This is the bottom plate of a ball launcher's core, which swings on a still ring. Datum: underside z = 0, pivot axis at x = y = 0.
- Below: it slides on a washer, 116 to 126 across. A bush on the axis, its bore 10.2 at the bottom and widening evenly to 10.5 at the top, runs from z = -30.5 to -16, and the base (4 N) hangs from this joint when lifted.
- Also below: a crank turns on the output rod. Its hub, 12.4 across, runs from z = -3.7 down, and its arm sweeps a circle of radius 14.8 round the rod from z = -8.7 down. A clutch plate's hub, 22.6 across, stands round the post with its top at z = -14.3.
- Backup stops at 16.3 degrees each way: two ribs on the ring, about 2 thick, tops at z = -7, from radius 41 outward, 23.8 degrees either side of the direction opposite the rod.
- Above: an 8 mm output rod in an 11 mm bush at (-29.2, 25.9); gear pins of 2 mm at 16, 32 and 48 from it toward +x; gear case screws at (-25.2, 45.9), (26.8, 45.9) and (26.8, 5.9), 20.2 above the plate.
- Chassis screws at (±12, ±50), locating holes at (±5.5, ±50); shell holes, 3.2 across, at (±29, 63); circuit board screws at (49.5, -5.5) and (24.5, -34.5).
- Weight 15 N, swing torque 1 N m. 12,000 a year.

So many seats on one plate call for a moulding: ABS, 2 mm thick and 144.4 across, with everything drawn straight up or down.

The pivot post is part of it. It is 14 across down to z = -15.1, just clear of the bush, then narrows with the bush's bore from 10.3 to 10 across, and ends at z = -31.1. That is 0.6 past the bush, so a screw and washer on its end keep the base without clamping the swing. The post is cored from both ends to avoid a thick lump.

Five ribs, 14 deep, tie the post to the plate. The middle one ends in a 10 mm wide wall at radius 46, which meets the ring's ribs as the backup stop; 1 N m is 22 N there.

On top, the floor closes the gear case. It has a bored boss for the rod's bush, three stepped seats that support the gears and take the pins' ends, and tall screw bosses. Short pegs place the chassis before its screws go in, and others hold the foot of the rear shell.

CAD program (build123d, mm):

```python
"""Core floor. z = 0 is the underside, which slides on the thrust washer."""

from math import atan2, cos, degrees, dist, radians, sin, tan
from build123d import *

DRAFT = 0.6  # degrees, on ribs, bosses and inner walls
WALL = 2  # the plate, and most walls on it
RIB = 1.4
PILOT = 2.3
PILOT_L = 10
CLEAR = 3.2
BOSS = 6.5
FLARE_H = 163
PAD_T = 1
RING_H = 4.5
RING_GAP = 0.5
NECK_Z = PAD_T + FLARE_H
FLOOR_Z = NECK_Z + RING_H + RING_GAP
PLATE_R, PLATE_EDGE, LEDGE_R = 72.2, 0.8, 66  # the plate's radius, its chamfer, and the inner radius of the shell's ledge that stands on it
SHELL_PEGS, SHELL_PEG_D, SHELL_PEG_H = [(s * 29, 63) for s in (-1, 1)], 3, 3  # through the ledge at the rear shell's foot
FOOT_Y = 50
FOOT_X = 12
FOOT_PEG_X = 5.5
FOOT_PEG = 3.2
MODULE = 0.5
PINION_TEETH = 12
WHEEL_TEETH = 52
CENTRES = MODULE * (PINION_TEETH + WHEEL_TEETH) / 2
STAGES = 4  # 353:1
GEAR_W = 3
PINION_W = 5.5
GEAR_STEP = 3.7
GEAR_FIRST = 2.8
END_PLAY = 0.2
PIN_L = 14
PIN_SLIP = 2.1
PIN_GRIP = 2.3
PIN_VENT = 1.5
ROD_BOSS = 15
ROD_BOSS_H = 3.5
ROD_BUSH = 11
ROD_FLANGE_T = 1
ROD_SEAT = GEAR_FIRST - END_PLAY - ROD_FLANGE_T
CASE_DEEP = GEAR_FIRST + (STAGES - 2) * GEAR_STEP + PINION_W + GEAR_W + 1.5
GEAR_AXES = [(CENTRES * k, 0) for k in range(STAGES)]
SWING_EARS = [(4, 20), (56, 20), (56, -20)]
CRANK_AT = 39
CRANK_ANGLE = 20 * 360 / WHEEL_TEETH
CRANK = (CRANK_AT * cos(radians(CRANK_ANGLE)), CRANK_AT * sin(radians(CRANK_ANGLE)))
CUP_DEEP = 24
POST_D = 10
POST_PILOT = 3.3
BUSH_D = 14
BUSH_L = 13
BUSH_FLANGE_T = 1.5
POST_PLAY, POST_RIB, POST_RIB_H = 0.6, 1.6, 14
POST_L = FLOOR_Z - NECK_Z + CUP_DEEP + BUSH_FLANGE_T + POST_PLAY
STOP_AT = 46
STOP_W = 10
JUNCTION_AT = (37, -20)
JUNCTION_LIFT = 6
JUNCTION_HOLES = [(12.5, 14.5), (-12.5, -14.5)]
UP = (Align.CENTER, Align.CENTER, Align.MIN)


def lean(height, angle=DRAFT):
    return abs(height) * tan(radians(angle))


def polar(r, angle):
    return r * cos(radians(angle)), r * sin(radians(angle))


def peg(places, d, z0, z1, mode=Mode.ADD, draft=DRAFT):
    """Bosses or cored holes, d across at z0 and narrowing toward z1."""
    with Locations(*[Location((*at, z0), (0 if z1 > z0 else 180, 0, 0)) for at in places]):
        Cone(d / 2, d / 2 - lean(z1 - z0, draft), abs(z1 - z0), align=UP, mode=mode)


def bore(places, d, z0, z1, mode=Mode.SUBTRACT):
    """Pin holes and seats, without draft."""
    with Locations(*[(*at, min(z0, z1)) for at in places]):
        Cylinder(d / 2, abs(z1 - z0), align=UP, mode=mode)


def pilot(places, z0, z1, d=PILOT):
    """Deep pilot holes, from their mouths at z0."""
    peg(places, d + 0.1, z0, z1, Mode.SUBTRACT)
    lead_in(places, d, z0, 1 if z1 > z0 else -1)


def lead_in(places, d, z, way, size=0.4):
    """Chamfers the mouths of holes at z; way is +1 where the holes run upward."""
    peg(places, d + 2 * size, z, z + way * (size + 0.1), Mode.SUBTRACT, draft=45)


def rib(a, b, z0, z1, thick=RIB, mode=Mode.ADD):
    with BuildSketch(Plane.XY.offset(z0)) as root:
        with Locations(Location(((a[0] + b[0]) / 2, (a[1] + b[1]) / 2), degrees(atan2(b[1] - a[1], b[0] - a[0])))):
            Rectangle(dist(a, b), thick)
    extrude(root.sketch, amount=z1 - z0, taper=DRAFT, mode=mode)


def turned(*points, mode=Mode.ADD):
    """Revolves a profile of (radius, z) about z."""
    with BuildSketch(Plane.XZ) as profile:
        Polygon(*points, align=None)
    revolve(profile.sketch, Axis.Z, mode=mode)


def gear_level(k):
    """Where the pinion of the k-th cluster gear from the output begins."""
    return GEAR_FIRST + (k - 1) * GEAR_STEP


def pin_foot(k):
    """Each pin is shut in between the case and the floor; the first ends in the output gear."""
    return gear_level(k) + PINION_W + GEAR_W + END_PLAY + PIN_GRIP - PIN_L if k else GEAR_FIRST + END_PLAY


def gear_seats(ears):
    """A seat for the rod's bush and for each pin, and the case's screw bosses; heights here count from the plate's top."""
    peg([(0, 0)], ROD_BOSS, 0, ROD_SEAT)
    peg([(0, 0)], ROD_BOSS, -WALL, -WALL - ROD_BOSS_H)
    peg([(0, 0)], ROD_BUSH, ROD_SEAT, -WALL - ROD_BOSS_H, Mode.SUBTRACT)
    lead_in([(0, 0)], ROD_BUSH, ROD_SEAT, -1, 0.3)
    for k, at in enumerate(GEAR_AXES[1:], 1):
        peg([at], 5.2, 0, gear_level(k) - END_PLAY)
        bore([at], PIN_SLIP, pin_foot(k) - END_PLAY, gear_level(k))
        peg([at], PIN_VENT, gear_level(k), 0, Mode.SUBTRACT)
        lead_in([at], PIN_SLIP, gear_level(k) - END_PLAY, -1, 0.3)
    peg(ears, BOSS, 0, CASE_DEEP)
    pilot(ears, CASE_DEEP, CASE_DEEP - PILOT_L)
    peg(ears, CLEAR, -WALL, CASE_DEEP - PILOT_L, Mode.SUBTRACT)


FEET = [(s * FOOT_X, t * FOOT_Y) for s in (-1, 1) for t in (-1, 1)]
JUNCTION_SCREWS = [(JUNCTION_AT[0] + x, JUNCTION_AT[1] + y) for x, y in JUNCTION_HOLES]

shoulder = BUSH_L + 3 - POST_L
with BuildPart() as floor:
    Cylinder(PLATE_R, WALL, align=UP)
    chamfer(floor.edges().group_by(Axis.Z)[-1], PLATE_EDGE)
    turned((0, 0), (BUSH_D / 2 + lean(shoulder), 0), (BUSH_D / 2, shoulder), (POST_D / 2 + lean(POST_L + shoulder - 0.6), shoulder),
           (POST_D / 2, 0.6 - POST_L), (POST_D / 2 - 0.6, -POST_L), (0, -POST_L))  # pivot post
    peg([(0, 0)], BUSH_D - 2 * WALL, WALL, shoulder + WALL, Mode.SUBTRACT)
    pilot([(0, 0)], -POST_L, shoulder + WALL, POST_PILOT)
    for turn in (-130, -65, 0, 65, 130):
        rib(polar(BUSH_D / 2 - 1, CRANK_ANGLE + 180 + turn), polar(STOP_AT, CRANK_ANGLE + 180 + turn), 0, -POST_RIB_H, POST_RIB)
    rib(*(polar(STOP_AT, CRANK_ANGLE + 180 + s * degrees(STOP_W / 2 / STOP_AT)) for s in (-1, 1)), 0, -POST_RIB_H, WALL)  # backup stop
    with Locations((*CRANK, WALL)):
        gear_seats(SWING_EARS)
    peg(JUNCTION_SCREWS, BOSS, WALL, WALL + JUNCTION_LIFT)
    pilot(JUNCTION_SCREWS, WALL + JUNCTION_LIFT, 0)
    peg([(s * FOOT_PEG_X, t * FOOT_Y) for s in (-1, 1) for t in (-1, 1)], FOOT_PEG, WALL, WALL + 3, draft=3)
    bore(FEET, CLEAR, 0, WALL)
    peg(SHELL_PEGS, SHELL_PEG_D, WALL, WALL + SHELL_PEG_H, draft=3)
    rib((-FOOT_X - 7, -FOOT_Y), (-LEDGE_R + 4, -8), WALL, WALL + 5)
    rib((-LEDGE_R + 4, 0), (-BUSH_D / 2, 0), WALL, WALL + 5)

result = floor.part
```
